A scanning machine stands on a C-shaped base. Along its outer edge, uprights join the base ring to a cable tray and hold the curved outer skins.

- Height from base ring to tray underside: 407 mm.
- The 10 mm ring below and the 6 mm tray above each have two holes for M6 screws, 30 mm apart along the ring and 15 mm each side of the post's middle.
- Two skins meet on the outward face. Each has M5 screws 15 mm from the post's middle, 85 and 364 mm above the ring.
- On the two end posts, a flat plate is screwed to the side face at the same heights.
- Load: about 3 kg of tray, cover and chain, plus knocks from feet.
- Indoors; 90 a year.

The post has to take screws at both ends and on two different faces. Slotted 30 × 60 profile in 6063-T6 does this with almost no machining: saw it to 407 mm and tap its cores.

- The two cores lie 30 mm apart, which matches the holes in ring and tray. Two screws at each end also stop the post from turning.
- Each core is tapped M6, 15 mm deep. A 20 mm screw through the ring and a 16 mm one through the tray both reach 10 mm in.
- The wide face has two slots, 15 mm each side of the middle, just where the skins' screws come. Slot nuts slide to any height, so no cross holes are needed.
- The narrow faces have a slot each, so an end post is the same piece as the others.

With 30 N on it, strength decides nothing; the screw pattern sets the section.

The part in CadQuery (millimetres):

```python
"""Outer post."""

import cadquery as cq

PROFILE = 30
SLOTS = {30: (6.2, 3, 16, 9.75), 40: (8.2, 4.5, 20, 12.25)}  # mouth, lip, chamber, depth
POST_SECTION = (PROFILE, 2, 6)
BASE_Z = 80
BASE_T = 10
BASE_TOP = BASE_Z + BASE_T
TRAY_Z = 497
OUTER_POST_L = TRAY_Z - BASE_TOP
TRIPOD_D = 6.35
COARSE = {3: 0.5, 4: 0.7, 5: 0.8, 6: 1, TRIPOD_D: 1.27, 8: 1.25, 12: 1.75}


def rods(points, d, z0, z1):
    return cq.Workplane("XY", origin=(0, 0, z0)).pushPoints(points).circle(d / 2).extrude(z1 - z0)


def slotted(size, cells, thread, length):
    """Aluminium slot profile, cells x size long."""
    half, centres = size / 2, [(k - (cells - 1) / 2) * size for k in range(cells)]
    mouth, lip, chamber, depth = SLOTS[size]
    knee, web = half - depth + (chamber - mouth) / 2, half - chamber / 2 - 2
    groove = [(half + 1, mouth / 2), (half - lip, mouth / 2), (half - lip, chamber / 2), (knee, chamber / 2), (half - depth, mouth / 2)]
    hollow = [(web, half - 2.5), (web, knee - 1), (web + 4, knee - 5)]

    post = cq.Workplane("XY").rect(cells * size, size).extrude(length).edges("|Z").fillet(2)

    slot = cq.Workplane("XY").polyline(groove + [(x, -y) for x, y in groove[::-1]]).close().extrude(length)
    places = [(x, a) for x in centres for a in (90, 270)] + [(centres[-1], 0), (centres[0], 180)]
    for x, a in places:
        post = post.cut(slot.rotate((0, 0, 0), (0, 0, 1), a).translate((x, 0, 0)))

    side = hollow + [(x, -y) for x, y in hollow[::-1]]
    cavity = cq.Workplane("XY").polyline(side + [(-x, -y) for x, y in side]).close().extrude(length)
    for x in centres[:-1]:
        post = post.cut(cavity.translate((x + half, 0, 0)))

    return post.cut(rods([(x, 0) for x in centres], round(thread - COARSE[thread], 1), 0, length))


def profile_length(size, cells, thread, length):
    post = slotted(size, cells, thread, length)
    points = [((k - (cells - 1) / 2) * size, 0) for k in range(cells)]
    for z0 in (0, length - 2.5 * thread):
        post = post.cut(rods(points, thread, z0, z0 + 2.5 * thread))
    return post


result = profile_length(*POST_SECTION, OUTER_POST_L)
```
